Where a motor's power cable leaves its plastic hood, the gap round it has to be closed to IP55.

- Cable: round, 7 mm, lying level with its centre 5.9 above the motor's flat top.
- Hood: dropped on from above after the cable is in place. Its front wall is 2.5 thick, with an opening 10 wide that is open at the bottom and has a round top centred on the cable. The sides lean out 1.5 degrees. The room behind is 14.4 wide at its foot.
- A metal band crimped on the cable, 11.6 over its ears, has its front face 4.6 behind the hood's outer face. When the cable is pulled, the band must not bear on the hood's edge directly.
- Oil splashes, a warm motor, sealant applied round the outside.
- 10,000 a year.

Nitrile rubber stands the oil, and the shape follows the hood's arch, so the falling hood closes on it like a clamp.

The body is 0.35 mm larger than the opening at the sides, top and bottom. Beside the cable there is 1.85 mm of rubber for a 1.5 mm gap, a squeeze of 19%, which seals on cable and hood together. The hole is 7 mm, the cable's own size, so it threads on easily and grips only once the hood is down.

A 1.2 mm flange outside covers the opening's edge and gives the sealant a rounded face to climb. Inside, a collar 2 mm thick fills the space between wall and band. It is 12 mm wide at the foot, wider than the opening, so a pull on the cable squeezes rubber against the wall and can't draw the grommet out.

It is pressed in one piece, with a pin through the cable's hole.

CAD program (CadQuery, mm):

```python
"""Cable grommet. Fills the hood's arch: a flange outside, and a collar inside, on which the cable's band bears."""

import math
import cadquery as cq

HOOD_FRONT = 2.5
ARCH = (10, 5.9)             # width, height of its centre
SQUEEZE = 0.35               # of the grommet, all round
GROMMET_FLANGE = 1.2
GROMMET_COLLAR = 2
CABLE_D = 7


def lean(height, angle):
    return height * math.tan(math.radians(angle))


def arch(width, centre, bottom, y=0):
    """A round-topped opening whose sides lean out toward the bottom."""
    half, splay = width / 2, lean(centre - bottom, 1.5)
    return (
        cq.Workplane("XZ", origin=(0, y, 0))
        .moveTo(half, centre)
        .threePointArc((0, centre + half), (-half, centre))
        .lineTo(-half - splay, bottom)
        .lineTo(half + splay, bottom)
        .close()
    )


COLLAR_Y = HOOD_FRONT + 0.1

width, centre = ARCH
grommet = (
    arch(width + 2 * GROMMET_FLANGE, centre, -SQUEEZE)
    .extrude(GROMMET_FLANGE)
    .faces("<Y").edges("not <Z").fillet(0.9)
)
grommet = grommet.union(arch(width + 2 * SQUEEZE, centre, -SQUEEZE).extrude(-COLLAR_Y))
grommet = grommet.union(
    cq.Workplane("XY", origin=(0, COLLAR_Y, -SQUEEZE))
    .box(width + 2, GROMMET_COLLAR, centre + 1, centered=(True, False, False))
)
grommet = grommet.union(arch(width - 0.4, centre, -SQUEEZE, COLLAR_Y).extrude(-GROMMET_COLLAR))
grommet = grommet.cut(
    cq.Workplane("XZ", origin=(0, 0, centre)).circle(CABLE_D / 2).extrude(10, both=True)
)

result = grommet
```
